- Rotating part of a vacuum valve: it opens or shuts a 4 mm air passage in a quarter turn and seals without grease. Datum: the passage's axis, with the plug upright.
- Seat: polypropylene, 1:5 taper, 13 mm across at the datum, from 8 below to 11 above.
- Below the seat, in order: a washer 2.5 thick that must turn with the plug, an O-ring 10 × 3 squeezed to 2.4, and an M10 × 1 nut with 7 mm of thread. They pull the plug down with 34 N.
- Handle: a 6 mm bar pushed through crosswise, 19 above the datum and in line with the passage. Its collar and snap barb lie 15.5 apart. The barb is 6.2 across.
- Torque up to 0.3 N·m. Wear should let the plug sink, not leak.
- Room temperature, water and ethanol vapour; 10,000 a year.

Sealing and turning without grease calls for PTFE. It can't be injection moulded, so the plug is turned and threaded from rod, then milled and cross-drilled.

The taper matches the seat and is 0.02 mm larger. It starts 6.5 mm below the passage's axis, inside the seat, and runs on 1.4 mm above the seat's rim, so the plug can sink as it wears without leaving a step. When shut, about 6 mm of solid surface lies between the cross bore and each passage opening.

The tail is M10 × 1 with a flat 4.2 mm from the axis, which drives the washer. Its core of about 60 mm² carries 34 N at 0.6 MPa, low enough for a material that creeps.

The head is 15.5 mm across to fit between the handle's collar and barb. Its 5.9 mm hole grips the 6 mm bar, and is drilled in line with the cross bore so that the handle shows the flow.

CAD program (CadQuery, mm):

```python
"""Plug."""

import cadquery as cq

BARREL_FOOT = -8
BORE_D = 4
SEAT_D, SEAT_TAPER = 13, 1 / 5
HEAD_D, HEAD_Z, CHAMFER = 15.5, 25, 0.8
HANDLE_Z = 19
HANDLE_HOLE_D = 5.9
PLUG_GRIP = 0.02
PLUG_END_Z = -6.5  # the taper ends inside the barrel, however deep it seats
TAIL_D = 10
TAIL_FLAT = 4.2
TAIL_ROOT_R = 0.5
WASHER_T = 2.5
SPRING_CORD, SPRING_SQUEEZE = 3, 0.6  # O-ring 10 x 3, silicone of 50 Shore A
NUT_H = 7
PLUG_TAPER_Z = (HEAD_D - PLUG_GRIP - SEAT_D) / SEAT_TAPER
WASHER_Z = BARREL_FOOT - WASHER_T
NUT_Z = WASHER_Z - SPRING_CORD + SPRING_SQUEEZE
PLUG_TIP_Z = NUT_Z - NUT_H


def seat_r(z):
    return (SEAT_D + z * SEAT_TAPER) / 2


def plug_r(z):
    return seat_r(z) + PLUG_GRIP / 2


# Threaded tail, taper and head
plug = (
    cq.Workplane("XZ")
    .moveTo(0, PLUG_TIP_Z)
    .lineTo(TAIL_D / 2 - CHAMFER, PLUG_TIP_Z)
    .lineTo(TAIL_D / 2, PLUG_TIP_Z + CHAMFER)
    .lineTo(TAIL_D / 2, PLUG_END_Z - TAIL_ROOT_R)
    .tangentArcPoint((TAIL_D / 2 + TAIL_ROOT_R, PLUG_END_Z), relative=False)
    .lineTo(plug_r(PLUG_END_Z), PLUG_END_Z)
    .lineTo(HEAD_D / 2, PLUG_TAPER_Z)
    .lineTo(HEAD_D / 2, HEAD_Z - CHAMFER)
    .lineTo(HEAD_D / 2 - CHAMFER, HEAD_Z)
    .lineTo(0, HEAD_Z)
    .close()
    .revolve(360, (0, 0, 0), (0, 1, 0))
)

# The tail's flat
flat = (
    cq.Workplane("YZ")
    .moveTo(TAIL_FLAT, PLUG_TIP_Z)
    .lineTo(TAIL_D, PLUG_TIP_Z)
    .lineTo(TAIL_D, PLUG_END_Z)
    .lineTo(TAIL_FLAT + TAIL_ROOT_R, PLUG_END_Z)
    .tangentArcPoint((TAIL_FLAT, PLUG_END_Z - TAIL_ROOT_R), relative=False)
    .close()
    .extrude(TAIL_D, both=True)
)
plug = plug.cut(flat)

# Cross bore, and the handle's hole in line with it
for z, d in (0, BORE_D), (HANDLE_Z, HANDLE_HOLE_D):
    plug = plug.cut(cq.Workplane("YZ", origin=(0, 0, z)).circle(d / 2).extrude(HEAD_D, both=True))

result = plug
```
